Children must not get at the two AAA cells of this controller without a screwdriver, and the screw must stay with the cover when it is off. Design that cover; we need 200,000 a year.

Datum: the underside's plane, at the middle of the cell compartment. The compartment opens 50.3 x 21.8 mm. Round it is a rebate of 53.3 x 24.9 mm, 1.3 mm deep, with a round-ended bay of 3.65 mm radius for the screw. The cells start 1.5 mm up. The screw axis is 16.3 mm from the middle, on the long side, and an M2 insert begins 3.2 mm up, over a free room 7 mm wide. The screw is M2 x 5, with a head 3.8 mm wide and 1.7 mm high and a neck 1.4 mm in diameter and 2 mm long.

On the opposite long side are two pockets, 28 mm apart and 6.4 mm wide. They reach 2.2 mm under the housing, above a ledge 1.5 mm up. Nothing may stand proud of the underside.

With pockets along one side and a screw on the other, the cover can hook in, swing shut and need only one fastener.

It is an ABS plate of 53 x 24.6 mm, 0.15 mm clear all round and 1.3 mm thick. That makes it flush outside and leaves 0.2 mm under the cells. Two hooks, 6 mm wide and 1 mm thick, reach 1.25 mm over the ledge with 0.1 mm to spare. Their undersides are formed from the outer face, so the mould has no slides.

An ear carries the screw in a well 2 mm deep, which sinks the head below the surface. The seat under it is 1.2 mm thick with a 1.7 mm hole. The M2 thread is wound through that hole once. After that the 1.4 mm neck turns freely in it, and the thread can't drop back out, though it can be wound out.

Four shallow grooves give the thumb a hold.

CAD program (CadQuery, mm):

```python
"""Cell door. The underside's plane is z = 0, with the cells toward +z; the middle of the cell compartment lies at y = -4.7 (BOX_Y), not at the origin."""

import cadquery as cq

WALL = 1.5
HEAD_ROOM = 4.6
CELL_YS = (-10.1, 0.7)
BOX_Y = sum(CELL_YS) / 2
DOOR = (53, 24.6)
DOOR_T = 1.3
DOOR_SCREW_Y, DOOR_EAR_R, DOOR_SEAT_Z, DOOR_HOOK_X, DOOR_HOOK = 11.6, 3.5, 2, 14, (6, 1.4, 1)
DOOR_SEAT_T = 1.2
DOOR_HOLE = 1.7


def oblong(length, width, radius):
    """A rectangle with round corners."""
    return cq.Sketch().rect(length, width).vertices().fillet(radius)


def post(diameter, z0, z1, draft=0.7, x=0.0, y=0.0):
    """A round post that has its diameter at z0 and narrows toward z1."""
    return cq.Workplane("XY", origin=(x, y, z0)).circle(diameter / 2).extrude(z1 - z0, taper=draft)


def door_form(height, draft=1.0):
    """The door's plate with the ear for its screw."""
    plate = cq.Workplane("XY", origin=(0, BOX_Y, 0)).placeSketch(oblong(*DOOR, 2)).extrude(height, taper=draft)
    ear = (
        cq.Workplane("XY", origin=(0, DOOR_SCREW_Y + DOOR_EAR_R - 4.5, 0))
        .placeSketch(oblong(2 * DOOR_EAR_R + 0.4, 9, DOOR_EAR_R))
        .extrude(height, taper=draft)
    )
    return plate.union(ear)


edge = BOX_Y - DOOR[1] / 2
width, reach, thick = DOOR_HOOK
low = WALL + 0.1
hook = (
    cq.Workplane("YZ")
    .polyline([
        (edge, 0.5),
        (edge + 1.25, 0.5),
        (edge + 1.25, low + thick),
        (edge - reach + 0.4, low + thick),
        (edge - reach, low + thick - 0.4),
        (edge - reach, low),
        (edge, low),
    ])
    .close()
    .extrude(width / 2, both=True)
)

# thumb grip
grip = (
    cq.Workplane("XY", origin=(0, BOX_Y + 6, 0))
    .rarray(1, 2, 1, 4)
    .slot2D(14, 1)
    .extrude(0.3)
)

result = (
    door_form(DOOR_T)
    .union(post(2 * DOOR_EAR_R - 0.3, 1, DOOR_SEAT_Z + DOOR_SEAT_T, 1, 0, DOOR_SCREW_Y))
    .cut(post(HEAD_ROOM, -0.1, DOOR_SEAT_Z, 1, 0, DOOR_SCREW_Y))
    .cut(post(DOOR_HOLE, 0, DOOR_SEAT_Z + 2, 0, 0, DOOR_SCREW_Y))
    .union(hook.translate((-DOOR_HOOK_X, 0, 0)))
    .union(hook.translate((DOOR_HOOK_X, 0, 0)))
    .cut(grip)
)
```
